Drones that land on rock, gravel and wet roofs need a soft foot at each end of their skid tubes. The tube is carbon fibre, 16 mm outside and 14 mm inside, cut square, and its axis has to stand 13 mm above flat ground; measured from the cut end, the tube is free for well over 50 mm. One foot may take about 70 N when a leg reaches its stop, and it must stay on when the skid scrapes sideways yet be replaceable by hand. Sun, rain and -20 to 45 °C are normal, and with four to an aircraft the need is 40,000 a year.

EPDM stands up to sun, ozone and cold, and a compression mould with a core pin forms the blind bore.

The bore is 15.5 mm, so the rubber stretches about 3 % over the 16 mm tube and grips it along 24 mm. It needs no glue, and a worn cap pulls off. A 3 mm end wall covers the sharp cut edge of the carbon.

The foot is a swollen ring 26 mm across, which sets the tube's axis at 13 mm whichever way round the cap is pushed on. The ring leaves 5 mm of rubber under the tube and touches the ground over a band about 8 mm wide. Elsewhere the cap is thinner, down to 1.6 mm at the mouth, so that it stretches on easily.

CAD program (CadQuery, mm):

```python
"""Skid cap. z = 0 is its mouth; the swollen ring is the foot."""

import cadquery as cq

SKID_Z = 13
SKID_D = 16
SKID_CAP_L = 27

r = SKID_D / 2 - 0.25
profile = (
    cq.Sketch()
    .polygon([
        (r, 0), (r + 1.6, 0), (r + 2, 4), (SKID_Z, 6.5), (SKID_Z, 17), (r + 3, 19.5),
        (r + 3.2, SKID_CAP_L - 3), (r + 0.5, SKID_CAP_L), (0, SKID_CAP_L),
        (0, SKID_CAP_L - 3), (r, SKID_CAP_L - 3), (r, 0),
    ])
    .vertices(">X")
    .fillet(3)
    .reset()
    .vertices(cq.selectors.BoxSelector((r + 0.25, SKID_CAP_L - 4, -1), (r + 3.5, SKID_CAP_L + 1, 1)))
    .fillet(1)
    .reset()
)

cap = cq.Workplane("XZ").placeSketch(profile).revolve(360, (0, 0, 0), (0, 1, 0))

result = cap
```
